The die plate of a hot press slides in from the front and is held along its left and right edges. Design the member that holds one edge; we use two per press, 400 a year. It works at up to 300 °C.

Heights are from the die plate's lower face, x from the press's middle. The plate's edge is at x = 165 below, leans out at 45° to x = 170.9 at 5.9 mm, then rises straight to 7.9 mm, where the plate touches the aluminium platen. Allow 0.25 mm of play per side. Nothing may hang below the lower face.

The platen is 276 mm long and has a seat for your part 1.6 mm deep, x 171.65 to 192.65. Two M8 bolts come down through it at x = 183, 75 mm either side of mid-length, and reach 0.7 mm above the lower face. They also carry the platen, so they need a sound thread here. On the right, an M5 clamp screw enters from the side at mid-length, 4.2 mm up.

The M8 bolts carry the whole platen, and aluminium softens at 300 °C. So this rail is also their nut. It is mild steel, 9.525 mm thick, and the bolts engage 8.9 mm of it, more than one diameter.

I start from bright flat bar, 25.4 x 9.525 mm, sawn to the platen's 276 mm. Its top sits in the 1.6 mm seat with the outer edge against the shoulder, and its lower face is then flush with the die plate's.

The inner edge is bevelled at 45° to follow the plate with 0.25 mm of play. A flat land 2 mm high is left at the bottom, at x = 167.25, so that the lip doesn't end in a knife edge.

The press force goes straight from platen to die plate. The lip carries only the plate's weight, the clamp screw's push and the pull when the die leaves the work.

Every rail gets the M5 cross thread, so one piece serves both sides.

The part in FreeCAD (millimetres):

```python
"""Die rail, as it sits on the right: x outward from the platen bolts' line, 183 mm from the press's middle; z up from the lower face."""

import FreeCAD as App
import Part
from FreeCAD import Vector

BAR_3_8 = 9.525

DIE_W = 330
PLATEN_D = 276
DIE_LAND = 2
DIE_PLAY = 0.25
DIE_RAIL_W = 25.4
DIE_RAIL_T = BAR_3_8
CLAMP_Z = 4.2
DIE_RAIL_IN = DIE_W / 2 + DIE_LAND + DIE_PLAY
DIE_RAIL_OUT, PLATEN_BOLT_X, PLATEN_BOLT_Y = DIE_RAIL_IN + DIE_RAIL_W, 183, 75

tip, heel = DIE_RAIL_IN - PLATEN_BOLT_X, DIE_RAIL_OUT - PLATEN_BOLT_X
profile = [(tip, 0), (heel, 0), (heel, DIE_RAIL_T), (tip + DIE_RAIL_T - DIE_LAND, DIE_RAIL_T), (tip, DIE_LAND)]
outline = Part.makePolygon([Vector(x, PLATEN_D / 2, z) for x, z in profile + profile[:1]])
rail = Part.Face(outline).extrude(Vector(0, -PLATEN_D, 0))

# also the nut of two platen bolts, so that no aluminium thread carries the platen
for y in (-PLATEN_BOLT_Y, PLATEN_BOLT_Y):
    rail = rail.cut(Part.makeCylinder(8 / 2, DIE_RAIL_T + 2, Vector(0, y, -1)))

# the clamp screw goes in on the right
rail = rail.cut(Part.makeCylinder(5 / 2, DIE_RAIL_W + 2, Vector(heel + 1, 0, CLAMP_Z), Vector(-1, 0, 0)))

result = rail
Part.show(result)
```
